A tilting cassette cradle has a 6 mm pivot pin fixed in its left flank, pointing outward, and needs a bearing plate there for a bought plain bush, 8 mm outside. The plate goes on the end of an aluminium bar, 102 mm from the centre plane, which spans 9 to 19 mm below the axis and from 14 mm in front of it to 25 mm behind; its outer face, at 108 mm, seats the 8 mm washer and M3 screw of a side link, 18 mm below and 9 mm behind the axis, and the link sweeps across that face 0.9 mm away. Expect 146 N level on the pin and about 170 N in the link; the cradle's foot passes 14 mm from the axis, above and in front, and we build 100 a year.

The pin is already fixed in the cradle, so its bearing has to be pushed on from the side. That makes this a separate plate, milled flat from aluminium and 6 mm thick to fill the space from 102 to 108 mm.

Round the bush the top is rounded at 10 mm. This leaves 6 mm of metal round the seat and 4 mm to the passing foot. The lower edge is 23 mm below the axis, 1 mm past the link's washer.

Two M3 screws hold the plate to the bar. Their heads are sunk 3 mm, flush, because the link passes 0.9 mm off the face.

Two 3 mm dowels, 20 mm apart and 12.5 mm below the axis, carry the load instead of the screws. From the pin's load alone, turning gives 146 N × 12.5 / 20 = 91 N on each and the direct share is 73 N, together about 117 N.

The model, in OpenSCAD:

```openscad
// Left pivot cheek. Takes the bush of the tilt axis and the link's lower screw.

$fn = 96;
eps = 0.01;

CLEAR_M3 = 3.4;  // clearance hole to ISO 273
CAP_HEAD_M3 = 5.5;
SLIP = 0.02;
BUSH_D = 8;
BAR_HALF = 102;
CHEEK_R = 10;
CHEEK_T = 6;
CHEEK_DROP = 23;
CHEEK_HEEL = [24, -10];
CHEEK_SINK = 3;
CHEEK_HOLES = [[-1, -15], [19, -15]];
CHEEK_PINS = [[-6.5, -12.5], [13.5, -12.5]];
CHEEK_PIN_D = 3;
CHEEK_PIN_L = 10;
CHEEK_PIN_DEEP = 6.5;
LINK_LOW = [9, -18];

r = CHEEK_R;
outside = BAR_HALF + CHEEK_T;

function unit(v) = v / norm(v);

// The arc of radius r that rounds corner p, from the side of a to the side of b.
function arc(a, p, b, r) =
    let (
        u = unit(a - p),
        v = unit(b - p),
        half = acos(u * v) / 2,
        centre = p + unit(u + v) * r / sin(half),
        start = atan2(u[0], -u[1]),
        turn = 180 - 2 * half,
        steps = ceil($fn * turn / 360)
    )
    [for (i = [0 : steps])
        let (angle = start + turn * i / steps)
        centre + r * [cos(angle), sin(angle)]];

// A convex outline through corners [x, z, radius], counterclockwise, each of them rounded.
module outline(corners) {
    n = len(corners);
    points = [for (c = corners) [c[0], c[1]]];
    polygon([
        for (k = [0 : n - 1])
            each arc(points[(k + n - 1) % n], points[k], points[(k + 1) % n], corners[k][2])
    ]);
}

// Sketches in (x, z); extrudes from y toward -y.
module side(y, length) {
    translate([0, y, 0])
        rotate([90, 0, 0])
            linear_extrude(length)
                children();
}

// Holes along y at points (x, z), between two y positions.
module holes(points, d, y_low, y_high) {
    for (p = points)
        translate([p[0], y_high, p[1]])
            rotate([90, 0, 0])
                cylinder(d = d, h = y_high - y_low);
}

module counterbores(points, sunk) {
    holes(points, CLEAR_M3, BAR_HALF - eps, outside + eps);
    holes(points, CAP_HEAD_M3 + 1, outside - sunk, outside + eps);
}

module cheek() {
    difference() {
        side(outside, CHEEK_T)
            outline([
                [-r, -CHEEK_DROP, 2],
                [CHEEK_HEEL[0], -CHEEK_DROP, 2],
                [CHEEK_HEEL[0], CHEEK_HEEL[1], r],
                [r, r, r],
                [-r, r, r]
            ]);
        holes([[0, 0]], BUSH_D, BAR_HALF - eps, outside + eps);
        holes([LINK_LOW], 3, BAR_HALF - eps, outside + eps);
        counterbores(CHEEK_HOLES, CHEEK_SINK);
        holes(CHEEK_PINS, CHEEK_PIN_D + SLIP, BAR_HALF - eps, BAR_HALF + CHEEK_PIN_L - CHEEK_PIN_DEEP + 1);
    }
}

cheek();
```
